The flexible gear of a ratio 100 strain wave reducer: 200 external teeth at one end, bolted to the output at the other. z starts at its open mouth.

Inside, an 80 x 12 flexible bearing centred at z = 8.5 pushes it out by 0.45 on one axis and in by 0.45 on the other, which tightens its radius by 1.1 at the long axis. It does so twice per input turn, at up to 4,800 rpm.

Outside is a fixed ring with 202 straight teeth from z = 1.5 to 15.5, tips 83 and roots 84.25. The part enters it unbent, at any angle. Behind the ring the cavity is 87 across.

The output's face is at z = 41.5, with eight M8 screws on 40, four 4 mm dowels on 35 and a 26 H7 bore. A clamp presses from inside, out to 51 across; its 25.98 spigot passes through the part into that bore and centres the two.

Torque: 137 Nm rated, 333 peak, 600 in a collision. Build 3,000 a year.

Fatigue rules this part, so it is thin wherever it bends: 0.8 under the teeth, 0.5 in wall and diaphragm. The wave bends the rim by 206,000 × 0.4 × (1/39.3 − 1/40.4) = 57 MPa, before notch effects. Peak torque shears the diaphragm at 333,000/(2π × 28² × 0.5) = 135 MPa.

A 42CrMo4 forging is hardened to 40 HRC first, because a finished thin cup would distort. The boss is drilled while the floor is thick, then the wall is turned thin, and the teeth are hobbed and the cup tumbled.

Tips of 82.96 slide through the ring's 83, led by a cone at the mouth. The wall hinges at the diaphragm and lifts most at the mouth, so the flanks taper by 0.44 and 0.35 degrees to bear along the straight ring teeth.

The boss is 52 across and 3.2 thick, with a 2 mm blend into the diaphragm.

The model, in CadQuery:

```python
"""Flexspline."""

from math import acos, cos, degrees, pi, radians, sin, tan
import cadquery as cq

EDGE = 0.5  # usual chamfer and lead-in
SMALL_EDGE = 0.3
RATIO = 100
CUP_TEETH = 2 * RATIO
MODULE, PRESSURE_ANGLE, SHIFT = 0.4, 20, 3.25
FRONT_TAPER, REAR_TAPER = 0.44, 0.35  # degrees on each flank, before and behind the knee
KNEE_AT, CREST_AT = 8, 13.5  # from the cup's mouth
CUP_ROOT_D = MODULE * (CUP_TEETH + 2 * SHIFT - 2.5)
CUP_TIP_D = 82.96
CUP_L = 41.5
CUP_BORE = 80
CUP_WALL, DIAPHRAGM_T, CUP_CORNER = 0.5, 0.5, 2
CUP_TEETH_W, CUP_RUN_OUT = 15, 4
CUP_LEAD_D, CUP_LEAD_L = 81.8, 1.5  # the cone that leads the cup into the ring's tips
BOSS_D, BOSS_T, BOSS_BLEND = 52, 3.2, 2
CENTRE_BORE = 26  # H7, through cup and output ring
CUP_SCREWS = 8
CUP_HOLE_D = 9
CUP_CIRCLE = 40
OUTPUT_HOLES = 8
OUTPUT_START = 180 / OUTPUT_HOLES
CUP_DOWELS = 4
CUP_DOWEL_CIRCLE = 35
CUP_DOWEL_CLOSE = 4.03


def polar(radius, angle):
    return radius * cos(radians(angle)), radius * sin(radians(angle))


def half_section(corners):
    """What a turned piece is revolved from. A corner is (diameter, z), or (diameter, z, "C" or "R", size) with a chamfer or a radius."""
    points = [(d / 2, z) for d, z, *_ in corners]
    section = cq.Sketch().polygon(points + points[:1])
    for d, z, kind, size in sorted((c for c in corners if len(c) == 4), key=lambda c: c[3]):
        corner = section.reset().vertices(cq.selectors.NearestToPointSelector((d / 2, z, 0)))
        section = corner.chamfer(size) if kind == "C" else corner.fillet(size)
    return section.reset()


def thinning(z):
    """What the taper takes off a tooth's width at z from the cup's mouth, at the hob's reference circle."""
    front, rear = tan(radians(FRONT_TAPER)), tan(radians(REAR_TAPER))
    return 2 * (rear * abs(CREST_AT - z) + (front - rear) * (CREST_AT - min(z, KNEE_AT)))


def tooth_width(d, z):
    """Of a tooth of the round cup, at the diameter d and at z from the mouth."""
    involute = lambda angle: tan(angle) - angle
    hob = radians(PRESSURE_ANGLE)
    flank = acos(MODULE * CUP_TEETH * cos(hob) / d)
    return d * ((pi / 2 + 2 * SHIFT * tan(hob) - thinning(z) / MODULE) / CUP_TEETH + involute(hob) - involute(flank))


def cup_tooth_gap(z):
    """The section of the cup's first tooth gap at z from its mouth."""
    outer_d = CUP_TIP_D + MODULE / 4
    flank = [(d / 2, degrees(tooth_width(d, z) / d)) for d in (CUP_ROOT_D, (CUP_ROOT_D + outer_d) / 2, outer_d)]
    near, far = [polar(r, angle) for r, angle in flank], [polar(r, 360 / CUP_TEETH - angle) for r, angle in flank]
    return (
        cq.Workplane("XY", origin=(0, 0, z))
        .moveTo(*near[0])
        .threePointArc(near[1], near[2])
        .lineTo(*far[2])
        .threePointArc(far[1], far[0])
        .close()
        .val()
    )


# At work the wave generator bends the cup 0.45 out into mesh on the cam's long axis, and 0.45 in on the short one.
# It is drawn round, as it is made and put in, so its tips stand 0.02 inside the ring's all round
floor, barrel_d = CUP_L - BOSS_T, CUP_BORE + 2 * CUP_WALL
section = half_section([
    (CUP_BORE, 0, "C", SMALL_EDGE), (CUP_LEAD_D, 0), (CUP_TIP_D, CUP_LEAD_L), (CUP_TIP_D, CUP_TEETH_W),
    (barrel_d, CUP_TEETH_W + CUP_RUN_OUT), (barrel_d, floor + DIAPHRAGM_T, "R", CUP_CORNER + CUP_WALL),
    (BOSS_D, floor + DIAPHRAGM_T, "R", BOSS_BLEND), (BOSS_D, CUP_L, "C", SMALL_EDGE), (CENTRE_BORE, CUP_L, "C", SMALL_EDGE),
    (CENTRE_BORE, floor, "C", EDGE), (CUP_BORE, floor, "R", CUP_CORNER)])
sections = [cup_tooth_gap(z) for z in (0, KNEE_AT, CREST_AT, CUP_TEETH_W + CUP_RUN_OUT)]
tooth_gap = cq.Solid.makeLoft(sections, True)
tooth_gaps = cq.Compound.makeCompound(
    [tooth_gap.moved(cq.Location((0, 0, 0), (0, 0, 1), i * 360 / CUP_TEETH)) for i in range(CUP_TEETH)]
)
cup = (
    cq.Workplane("XZ")
    .placeSketch(section)
    .revolve(360, (0, 0, 0), (0, 1, 0))
    .copyWorkplane(cq.Workplane("XY", origin=(0, 0, CUP_L)))
    .polarArray(CUP_CIRCLE / 2, 0, 360, CUP_SCREWS)
    .hole(CUP_HOLE_D)
    .polarArray(CUP_DOWEL_CIRCLE / 2, OUTPUT_START, 360, CUP_DOWELS)
    .hole(CUP_DOWEL_CLOSE)
    .cut(tooth_gaps)
)

result = cup
```
